Design the latch that holds a pool robot's lid shut. A wet finger lifts its front with less than 5 N, and the same pull then opens the lid. A pull on the lid itself must not free it.

Datum: the body's sloping rim; u rearward, w square to it, x from the centre plane, in mm.

- Pivot: 3 × 40 grooved pin at u 21.5, w 8.5, in a carrier with ears at x ±9.6 to ±13.6.
- Stops: the ears' toes run from (14.5, 1.5) to (15.3, 3.5) in u and w when it is shut. Their tops, at w 12.3 to 12.9 and u 26 to 24, stop it when open.
- Spring: 5 across, 12.1 free, 4.4 N/mm, standing on the carrier at u 26.1, w 1.2.
- Body: under the latch its top is sunk to w −1.5, from u 9.5 back. Two slots 7.2 wide at x ±17 run from u 9.7 to 19.8 on the underside, w −4.
- Room in the lid: x ±56, back to u 29.5. Within x ±13.6 the carrier's back takes it from u 27.3, all but a window 8 wide in the middle, at w 1.2 to 15.5.

Sun and chlorine; 20,000 a year.

Two hooks, about 6 wide, pass through the slots and reach 1.5 under their rear edge. They lie 13 below the pin, so opening by 15° draws them 13 × sin 15° = 3.4 forward, well clear. They catch just ahead of the pin. A pull on the lid therefore turns the latch further shut.

The spring's upper seat is at w 11.2, which presses the spring to 10 mm: 2.1 × 4.4 = 9 N. At the front edge, 20.5 from the pin, that is 9 × 4.6/20.5 = 2 N, and it stays under 4 N when open. A short peg keeps the spring in place.

The latch is one ASA moulding, for sun and chlorine. Its lip is 110 wide, 2.5 thick at the front edge and 2.9 at the apron, with rounded front corners. The leaning apron below meets the ears' toes when it is shut, and the lip's underside meets their tops when it is open. The pin grips in the latch's own 3.0 holes and turns in the carrier.

The model, in CadQuery:

```python
"""Latch."""

import math
import cadquery as cq

PLATE = 3
DRAFT, FINE = 1, 0.6  # walls, holes
SIDES = (1, -1)  # left, right
RIM_WALL = 4
REBATE = 1.5
CATCH_X = 17
CATCH_W = 6
PIN_D = 3
LATCH_HALF, LATCH_LIP, LATCH_TOP, LATCH_SLOT_X = 55, (1, 25), 16.3, 33.5
LATCH_DIMPLE = (19, 6)
LATCH_PIVOT = (21.5, 8.5)
APRON = 11.4
APRON_LEAN = 0.39
APRON_FOOT = -0.8
HOOK, BARB, HOOK_W, HOOK_ROOT, HOOK_TIP = (16.2, 19.2), 2.1, -RIM_WALL - 0.5, APRON_FOOT - 0.2, (17, -10.5)
SPRING_U = 26.1
SPRING_SEATS = (1.2, 11.2)
SPRING_D = 5
SPRING_WIRE = 0.7
SPRING_PEG, SPRING_ROOM = (SPRING_D - 2 * SPRING_WIRE - 0.6, 1.8), 4


def lean(height, angle=DRAFT):
    return abs(height) * math.tan(math.radians(angle))


def both(x, y):
    return [(s * x, y) for s in SIDES]


def peg(x, y, d, root, tip, draft=DRAFT):
    """A boss or a cored hole along z: d across at its tip, wider toward its root."""
    return cq.Workplane(obj=cq.Solid.makeCone(
        d / 2 + lean(tip - root, draft), d / 2, abs(tip - root),
        cq.Vector(x, y, root), cq.Vector(0, 0, tip - root),
    ))


def apron(w, behind=0):
    """A point on the latch's leaning front, or behind it."""
    return APRON + APRON_LEAN * w + behind, w


def rib(points, x, half, end):
    """A rib on a polygon of (y, z), centred on x: its flanks draw in to the width 2 * half at y = end."""
    g = lean(end - APRON, FINE)
    flanks = (
        cq.Workplane("ZX", origin=(x, APRON, 0))
        .rect(40 + 2 * g, 2 * (half + g))
        .workplane(offset=end - APRON)
        .rect(40, 2 * half)
        .loft(ruled=True)
    )
    return (
        cq.Workplane("YZ", origin=(x, 0, 0))
        .polyline(points).close()
        .extrude(half + 1, both=True)
        .intersect(flanks)
    )


under = LATCH_TOP - PLATE
front, rear = LATCH_LIP
latch = (
    cq.Workplane("YZ")
    .polyline([(front, under + 0.2), (front, LATCH_TOP - 0.3), (rear, LATCH_TOP), (rear, under + 0.1),
               apron(under, 2.5), apron(APRON_FOOT, 2.5), apron(APRON_FOOT), apron(under)])
    .close()
    .extrude(LATCH_HALF, both=True)
    .edges(cq.selectors.NearestToPointSelector((0, *apron(under)))
           + cq.selectors.NearestToPointSelector((0, *apron(under, 2.5))))
    .fillet(1.2)
)

corners = [*both(LATCH_HALF - 0.3, front)[::-1], *both(LATCH_HALF, rear)]
lip = cq.Sketch().polygon([*corners, corners[0]]).vertices("<Y").fillet(10)
latch = latch.intersect(cq.Workplane("XY").placeSketch(lip).extrude(20))
latch = latch.faces(">Z").edges("not >Y").fillet(1.2)

slots = (
    cq.Workplane("XY", origin=(0, 12.5, -REBATE))
    .pushPoints(both(LATCH_SLOT_X, 0))
    .rect(3.2, 15)
    .extrude(4.6 + REBATE)
)
latch = latch.cut(slots)
latch = latch.cut(peg(0, LATCH_DIMPLE[0], LATCH_DIMPLE[1] - 1, LATCH_TOP + 0.2, LATCH_TOP - 0.28, 45))

# two cheeks grip the pin and end in hooks. These catch under the shell's rim just ahead of the pin, so a pull on the lid can't open them
face, back = HOOK
tip, low = HOOK_TIP
cheek = [apron(APRON_FOOT, 1), apron(APRON_FOOT, 2.5), (face, HOOK_ROOT), HOOK_TIP, (tip + 1, low + 0.05),
         (back + BARB, HOOK_W - 0.8), (back + BARB, HOOK_W - 0.03), (back, HOOK_W), (back, 0),
         (rear, 5.5), (rear, under + 0.5), apron(under + 0.5, 1)]
for x, _ in both(CATCH_X, 0):
    pin = (
        cq.Workplane("YZ", origin=(x, 0, 0))
        .pushPoints([LATCH_PIVOT])
        .circle(PIN_D / 2)
        .extrude(CATCH_W, both=True)
    )
    latch = latch.union(rib(cheek, x, CATCH_W / 2 - 0.15, rear)).cut(pin)

# a tongue behind the pin is the spring's upper seat
seat, end = SPRING_SEATS[1], SPRING_U + 2
tongue = [apron(seat, 1), (end, seat), (end, under - 0.1), (rear, under), (rear, under + 0.5), apron(under + 0.5, 1)]
latch = latch.union(rib(tongue, 0, SPRING_ROOM - 1, end))
latch = latch.union(peg(0, SPRING_U, SPRING_PEG[0], seat, seat - SPRING_PEG[1]))

result = latch
```
